- Rear half of a desk fan's tilting head: carries the motor, lets air in and keeps out an 8.6 mm test finger.
- Datum: middle of the pivot axis (x); z forward.
- Housing: throat radius 75.5; pivot bores Ø11.1, split at z = 0 (their front halves go on after the head), x = ±72 to ±84, each for an O-ring 8.5 x 1.5 that holds the angle. Inner wall ends at x = ±77.3; stop faces 8.2 above and below the axis behind it must meet at ±45° tilt.
- Motor: Ø30, base at z = -19.5, two 2.6 x 10 screws at y = ±10 from behind. Its two leads leave through the right pivot with a 4.5 x 3.4 plug.
- Lead cover: 1.2 thick, closes the lead channel from inside; Ø2.2 peg at x = 30 and one 2.6 x 10 screw from behind at x = 40, both at y = 0.
- Blades: radius 61.6, hub back to z = -10.
- Front guard: Ø137.4 ring seated at z = 14.5; five barbs, 72° apart, reach radius 70 and catch at z = 3.2.
- 40 N at the rim against the stops.
- 200,000 yearly.

This is an ABS moulding drawn along z. The basket's side tapers 5°, so core and cavity can shut on each other between the ribs and form the slots without slides.

Ribs 3 mm wide stand at 7.2°, which leaves slots of about 6 mm. Every second rib runs on through three hoops to the motor cup. The rim is 142.4 mm across, and its back edge at z = 3.5 gives the barbs 0.3 mm to click in.

The stubs are 10.8 mm across. An 8.65 mm groove squeezes the O-ring's cord to 1.225 mm, 18 %, enough to cover moulding scatter. The right stub's bore is 4.9 x 3.8 mm and passes the plug, and a channel leads the wires to it.

A lug on each stub runs behind the housing's wall and meets the stops. 40 N at 71 mm puts about 265 N on each, so the lugs are 4.2 to 4.8 mm thick where they leave the stub. Some inside corners stay sharp.

The part in CadQuery (millimetres):

```python
"""Cage."""

from math import cos, radians, sin, tan
import cadquery as cq


def slope(angle):
    return tan(radians(angle))


WALL = 1.8
DRAFT = 1
RIB_DRAFT = 0.6
PLAY = 0.15
TIGHT = 0.1
SCREW_CLEAR_D = 3.2
SEAT_T = 2.8
STUB_D = 10.8
STUB_BORE = 4.5
PLUG_WAY = (4.9, 3.8, 0.5)  # the right stub's bore and its corners, for the motor's JST ZH plug of 4.5 x 3.4
RING_X = 74.6
GROOVE_D = 8.65
GROOVE_W = 2.1
STUB_END = 84
LUG_X, LUG_ROOT_T, LUG_APEX_T, LUG_REACH, LUG_TIP_R, LUG_FLANK = 78, 5.7, 1.2, 7.6, 2.8, 18
RIM_R, RIM_BORE_R, RIM_FRONT, RIM_BACK, GUARD_SEAT = 71.2, 69.2, 17.5, 3.5, 14.5
BASKET_R, BASKET_TAPER, BASKET_BACK, BASKET_CORNER, BASKET_T = 67.7, 5, -29, 17, 2.6
RIBS, RIB_W, HOOPS, HOOP_W = 50, 3, (27, 32.5, 38), 2
RIDGE_H, RIDGE_LEAN, CENTRING_PADS = 1.5, 30, 10
PLATE_R, PLATE_END, CHANNEL_DEPTH, EYE_D, EYE_H = 71.6, -9, 2.2, 10, 1.2
CUP_R, CUP_TOP, CUP_FLOOR, NOTCH_W = 21, -14, -19.5, 4
COVER_PEG, COVER_PEG_D, COVER_SCREW = (30, 0), 2.2, (40, 0)
RIB_PITCH, CAGE_BACK = 360 / RIBS, BASKET_BACK - CHANNEL_DEPTH - WALL
GUARD_R = 68.7
MOTOR_SCREWS = [(0, 10), (0, -10)]
SIDES = (0, 180)


def turned(points, rounds=(), arc=360):
    """A solid of revolution about z from (radius, height) points; rounds: (index of a point, radius)."""
    profile = cq.Sketch().polygon([*points, points[0]])
    for k, radius in rounds:
        profile = profile.reset().vertices(cq.NearestToPointSelector(points[k])).fillet(radius)
    body = cq.Workplane("XZ").placeSketch(profile.reset()).revolve(arc, (0, 0, 0), (0, 1, 0))
    return body.rotate((0, 0, 0), (0, 0, 1), -arc / 2 if arc < 360 else 90)


def around(shape, angles):
    """Copies of a shape, turned about z."""
    return cq.Workplane().newObject(
        [s for angle in angles for s in shape.rotate((0, 0, 0), (0, 0, 1), angle).vals()]
    )


def sector(angle, margin, start, end):
    """The plan between two rays about +x, set in by margin, from one radius to another."""
    near, far = (r * slope(angle / 2) - margin / cos(radians(angle / 2)) for r in (start, end))
    return [(start, -near), (end, -far), (end, far), (start, near)]


def drafted(plan, start, end, angle=RIB_DRAFT):
    """A sector (its angle, margin and radii) raised from one height to another, narrowing as it goes."""
    spread, margin, inner, outer = plan
    inset = abs(end - start) * slope(angle)
    foot = [cq.Vector(x, y, start) for x, y in sector(*plan)]
    head = [cq.Vector(x, y, end) for x, y in sector(spread, margin + inset, inner + inset, outer - inset)]
    sides = [[foot[k - 1], foot[k], head[k], head[k - 1]] for k in range(4)]
    faces = [cq.Face.makeFromWires(cq.Wire.makePolygon(p, close=True)) for p in [foot, head, *sides]]
    return cq.Workplane(obj=cq.Solid.makeSolid(cq.Shell.makeShell(faces)))


def pin(d, start, end):
    """A round on the pivot axis."""
    return cq.Workplane("YZ", origin=(start, 0, 0)).circle(d / 2).extrude(end - start)


def basket(offset):
    """The room inside the cage's ribs, grown by offset."""
    top, back = GUARD_SEAT, BASKET_BACK - offset
    mouth, foot = (BASKET_R + offset / cos(radians(BASKET_TAPER)) - (GUARD_SEAT - z) * slope(BASKET_TAPER) for z in (top, back))
    return turned([(0, top), (mouth, top), (foot, back), (0, back)], [(2, BASKET_CORNER + offset)])


def pockets():
    """The lead channel at the right pivot, and the hollow of the plate at the left, with a raised eye round the stub's bore."""
    channel = basket(CHANNEL_DEPTH).intersect(
        drafted((2 * RIB_PITCH, 0.4, CUP_R + 0.5, RIM_R), GUARD_SEAT, CAGE_BACK)
    )
    eye_foot = EYE_D / 2 - PLATE_END * slope(DRAFT)
    eye = (  # its rear half runs on to the hollow's floor
        cq.Workplane("YZ")
        .moveTo(-EYE_D / 2, 0)
        .threePointArc((0, EYE_D / 2), (EYE_D / 2, 0))
        .lineTo(eye_foot, PLATE_END)
        .lineTo(-eye_foot, PLATE_END)
        .close()
        .extrude(RIM_R)
        .cut(basket(CHANNEL_DEPTH - EYE_H))
    )
    front = cq.Workplane(origin=(0, 0, PLATE_END + WALL)).box(
        4 * RIM_R, 4 * RIM_R, RIM_R, centered=(True, True, False)
    )
    hollow = channel.intersect(front).cut(eye)
    return channel, hollow.rotate((0, 0, 0), (0, 0, 1), 180)


def stub_bores():
    """The right stub's bore, and the left one's."""
    start, length = BASKET_R - 1, 2 * RIM_R - BASKET_R + 1
    width, height, corner = PLUG_WAY
    plug_way = cq.Sketch().rect(width, height).vertices().fillet(corner).reset()
    right = cq.Workplane("YZ", origin=(start, 0, 0)).placeSketch(plug_way).extrude(length, taper=-DRAFT)
    r = (STUB_BORE - 0.4) / 2
    left = cq.Solid.makeCone(r, r + length * slope(DRAFT), length, cq.Vector(-start, 0, 0), cq.Vector(-1, 0, 0))
    return right, left


gap = (RIB_PITCH, RIB_W / 2, HOOPS[-1] + HOOP_W / 2 + 0.4, RIM_R)
slot, notch = (drafted(gap, RIM_BACK, end, -RIB_DRAFT) for end in (CAGE_BACK, GUARD_SEAT))
# the ribs end in ridges, which steer the guard's hooks
notch = notch.union(drafted(gap, GUARD_SEAT - RIDGE_H, GUARD_SEAT, -RIDGE_LEAN))
window = drafted((2 * RIB_PITCH, RIB_W / 2, CUP_R - 1, HOOPS[-1]), RIM_BACK, CAGE_BACK, -RIB_DRAFT)
windows = cq.Workplane().newObject(
    [
        window.intersect(
            cq.Workplane(origin=(0, 0, BASKET_BACK))
            .circle(outer - HOOP_W / 2)
            .circle(inner + HOOP_W / 2)
            .extrude(-BASKET_T)
        ).val()
        for inner, outer in zip(HOOPS[-2::-1] + (CUP_R - HOOP_W / 4,), HOOPS[::-1])
    ]
)
strap = drafted((2 * RIB_PITCH, -RIB_W / 2, CUP_R - 1, PLATE_R + 1), RIM_BACK, CAGE_BACK)
plate = strap.intersect(
    turned([(60, RIM_BACK), (RIM_R, RIM_BACK), (PLATE_R, 0), (PLATE_R - 0.8, PLATE_END), (60, PLATE_END)], [(3, 1.5)])
)
back, bore, apex = BASKET_BACK - BASKET_T, CUP_R - WALL, LUG_REACH + LUG_TIP_R / sin(radians(LUG_FLANK))
lug_w = (apex - 1) * slope(LUG_FLANK)
tooth = (
    cq.Sketch()
    .polygon([(0, -apex), (lug_w, -1), (-lug_w, -1), (0, -apex)])
    .vertices("<Y")
    .fillet(LUG_TIP_R)
    .reset()
)
lug = (
    cq.Workplane("YZ")
    .placeSketch(tooth)
    .extrude(LUG_ROOT_T)
    .intersect(
        cq.Workplane("XZ")
        .polyline([(0, 0), (apex * slope(RIB_DRAFT), -apex), (LUG_APEX_T, -apex), (LUG_ROOT_T, 0)])
        .close()
        .extrude(STUB_D, both=True)
    )
    .translate((LUG_X, 0, 0))
)

# the basket: every second rib runs on through the hoops to the motor cup
cage = basket(BASKET_T).cut(basket(0))
cage = cage.cut(around(slot, [(k + 0.5) * RIB_PITCH for k in range(1, RIBS - 1)]))
# the slots run on inside the rim, except by the pivots, where it carries the hand's push
cage = cage.cut(around(notch, [side + (k + 0.5) * RIB_PITCH for side in SIDES for k in range(2, RIBS // 2 - 2)]))
cage = cage.cut(around(windows, [k * RIB_PITCH for k in range(2, RIBS, 2)]))

# pivot plates, lead channel and rim
cage = cage.union(around(plate.cut(basket(0)), SIDES))
cage = cage.union(strap.intersect(basket(CHANNEL_DEPTH + WALL)).cut(basket(0)))
for pocket in pockets():
    cage = cage.cut(pocket)
cage = cage.union(
    turned(
        [(RIM_BORE_R, RIM_BACK), (RIM_R, RIM_BACK), (RIM_R - 0.15, RIM_FRONT), (RIM_BORE_R + 0.15, RIM_FRONT)],
        [(2, 0.8), (3, 0.4)],
    )
)
# each pad stands on a rib, and they centre the guard's ring
pad, wall = GUARD_R + TIGHT, RIM_BORE_R + 1
centring_pad = turned(
    [(pad, GUARD_SEAT - 1), (wall, GUARD_SEAT - 1), (wall, RIM_FRONT - 0.5), (pad, GUARD_SEAT + 1.5)], arc=0.8
)
cage = cage.union(around(centring_pad, [2 * RIB_PITCH + k * 360 / CENTRING_PADS for k in range(CENTRING_PADS)]))

# motor cup, with a notch for the leads
cage = cage.union(
    turned([(0, BASKET_BACK), (CUP_R, BASKET_BACK), (CUP_R - 0.2, CUP_TOP), (bore + 0.15, CUP_TOP), (bore, CUP_FLOOR), (0, CUP_FLOOR)])
)
seat_h = CUP_FLOOR - SEAT_T - back
cage = cage.cut(cq.Workplane(obj=cq.Solid.makeCone(bore, bore - seat_h * slope(DRAFT), seat_h, cq.Vector(0, 0, back))))
cage = cage.cut(drafted((0, -NOTCH_W / 2, CUP_R - 3, CUP_R + 3), CUP_TOP, CUP_FLOOR, DRAFT))
cage = cage.cut(
    cq.Workplane(origin=(0, 0, CAGE_BACK))
    .pushPoints([*MOTOR_SCREWS, COVER_SCREW])
    .circle(SCREW_CLEAR_D / 2)
    .extrude(CUP_FLOOR - CAGE_BACK)
)
cage = cage.cut(
    cq.Workplane(origin=(0, 0, CAGE_BACK)).pushPoints([COVER_PEG]).circle(COVER_PEG_D / 2 + PLAY).extrude(WALL)
)

# hollow stubs, each with a groove for its friction ring and a stop lug
cage = cage.union(around(pin(STUB_D, RIM_BORE_R + 0.5, STUB_END), SIDES))
groove = RING_X - GROOVE_W / 2, RING_X + GROOVE_W / 2
cage = cage.cut(around(pin(STUB_D + 1, *groove).cut(pin(GROOVE_D, *groove)), SIDES))
cage = cage.union(around(lug, SIDES))
for stub_bore in stub_bores():
    cage = cage.cut(stub_bore)

result = cage
```
